- This is the turning part of a laboratory tap. It opens and shuts a vertical passage in a quarter turn, without grease.
- Datum: the passage's axis, measured along the tap's axis; minus is towards the small end.
- Glass barrel: taper 1:5, 15.2 mm at 0, from -15 to +15 mm, with 6 mm ports. The way through must be 4 mm.
- Handle: a rod with an 8.1 mm press seat, crossing at +28 mm, parallel to the passage when open.
- Washer: from -17.5 to -15 mm, hole 10.2 mm, with a key 2.8 mm wide that reaches to 3.5 mm from the axis. It must turn with this part.
- Nut: M10 × 1.5, from -26.5 to -20 mm. It draws this part into the taper and must be able to draw it 1.5 mm further in as it wears.
- Torque up to 0.3 N m.
- Touches solvents and acids, 0 to 110 °C; autoclaved out of the barrel.
- 3,000 a year.

PTFE slides and seals dry on glass and resists the solvents. It can't be injection moulded, so the plug is turned from rod with its taper in one chucking. Flow bore, handle hole and keyway are then milled in one set-up, which keeps the two holes parallel.

The cone runs from -13.5 to +16.5 mm. It stops 1.5 mm short of the barrel's small end and stands 1.5 mm out of the large one, so the nut can draw it in by that much. A 4 mm bore in 6 mm ports stays fully open up to 1 mm either side of their axis. The flow bore therefore sits at +0.75 mm and ends at -0.75 mm, so the way through stays 4 mm wide all the way, with 0.25 mm to spare at both ends. A bore that started at 0 would end at -1.5 mm, where the ports' edge covers 0.5 mm of it and leaves only 3.5 mm.

The keyway is 3 mm wide and 1.8 mm deep, 0.3 mm deeper than the key reaches. It runs on to -12.5 mm so that the washer's key still has room after the full take-up. The head is 17.5 mm across and 15 mm long, which leaves 3.5 mm of PTFE before and behind the 8 mm handle hole.

CAD program (build123d, mm):

```python
"""Plug."""

from build123d import *

PLUG_D = 15.2
PLUG_TAPER = 1 / 5
FLOW_D = 4
FLOW_AT = 0.75  # half the take-up, so the bore stays within the 6 mm ports
CONE_FROM, CONE_TO = -13.5, 16.5
PLUG_NECK_D, HEAD_D, HEAD_FROM, HEAD_TO = 13, 17.5, 20.5, 35.5
TAIL_END = -27
TAIL_D = 10
KEYWAY_W, KEYWAY_DEPTH, KEYWAY_END = 3, 1.8, -12.5  # long enough for 1.5 of take-up
HANDLE_AT = 28
HANDLE_HOLE = 8


def plug_r(x):
    """Radius of the stopcock's taper, x from the passage's axis."""
    return (PLUG_D + PLUG_TAPER * x) / 2


def turned(profile):
    """Solid of revolution about Z from points (r, z), or (r, z, corner radius)."""
    with BuildPart() as solid:
        with BuildSketch(Plane.XZ):
            with BuildLine():
                FilletPolyline([p[:2] for p in profile], radius=[p[2] if len(p) > 2 else 0 for p in profile], close=True)
            make_face()
        revolve(axis=Axis.Z)
    return solid.part


def to_axis(profile):
    """An open profile, closed along the axis."""
    return [(0, profile[0][1]), *profile, (0, profile[-1][1])]


def plug_profile():
    """From the tail to the head."""
    return [(TAIL_D / 2 - 1, TAIL_END), (TAIL_D / 2, TAIL_END + 1), (TAIL_D / 2, CONE_FROM), (plug_r(CONE_FROM) - 0.4, CONE_FROM),
            (plug_r(CONE_FROM + 0.4), CONE_FROM + 0.4), (plug_r(CONE_TO), CONE_TO, 0.5),
            (PLUG_NECK_D / 2, HEAD_FROM - 1.2, 1), (PLUG_NECK_D / 2, HEAD_FROM, 0.6), (HEAD_D / 2, HEAD_FROM + 0.8, 2), (HEAD_D / 2, HEAD_TO, 3)]


with BuildPart() as plug:
    add(turned(to_axis(plug_profile())))
    with BuildSketch(Plane.YZ):
        with Locations((0, FLOW_AT)):
            Circle(FLOW_D / 2)
        with Locations((0, HANDLE_AT)):
            Circle(HANDLE_HOLE / 2)
    extrude(amount=HEAD_D, both=True, mode=Mode.SUBTRACT)
    with BuildSketch(Plane.YZ.offset(TAIL_D / 2 - KEYWAY_DEPTH)):  # keyway for the washer
        with Locations((0, TAIL_END)):
            SlotOverall(2 * (KEYWAY_END - TAIL_END), KEYWAY_W, rotation=90)
    extrude(amount=TAIL_D, mode=Mode.SUBTRACT)

result = plug.part
```
